Seal the joint between a plastic cap and a painted aluminium housing on a robot's wrist, to IP54. The housing is a round barrel, 77 mm outside and 72 inside, cut off at 21° to its cross-section. The cap's rim follows that slant.

The cap has a rebate for the seal. At the rebate's floor the outer wall lies at 38.35 mm radius, measured square to the barrel's axis. The floor's inner edge lies at 36.3 mm and drifts inward by up to 0.9 mm toward the high side. Once the screws are tight, the gap between the two faces is 1.35 mm, give or take 0.3. The cap is thin and held by three M3 screws only, so the seal must press softly. It must come off and go back on with the cap. Volume: 4,500 a year.

A gap that varies by 0.3 mm each way, under a thin cap, calls for something soft. I use self-adhesive closed-cell foam, 2 mm thick. It is squeezed to 1.65 mm at the loosest and 1.05 at the tightest, so it always presses. A solid rubber ring would push much harder over the same range and bow the cap.

A round barrel cut at 21° gives an ellipse, so the ring is 82.1 x 76.6 mm outside. That just fits the rebate's floor, with 0.05 mm to the outer wall, measured square to the axis. It is 3.2 mm wide at the short axis, enough to cover the cap's wall where that drifts inward.

The ring is flat, so a steel-rule die cuts it from sheet in one stroke. The adhesive side goes into the cap's rebate, and the gasket then travels with the cap.

The model, in FreeCAD:

```python
"""Small cap gasket."""

import math

import FreeCAD as App
import Part
from FreeCAD import Vector

GASKET_T = 2
GASKET_W = 3.2

body_d = 77
rim_slope = 21


def gasket_axes(inset):
    r = body_d / 2 - 0.2 - inset
    return r / math.cos(math.radians(rim_slope)), r


def elliptic_disc(inset):
    edge = Part.Ellipse(Vector(0, 0, 0), *gasket_axes(inset)).toShape()
    return Part.Face(Part.Wire([edge])).extrude(Vector(0, 0, GASKET_T))


result = elliptic_disc(0).cut(elliptic_disc(GASKET_W))
Part.show(result)
```
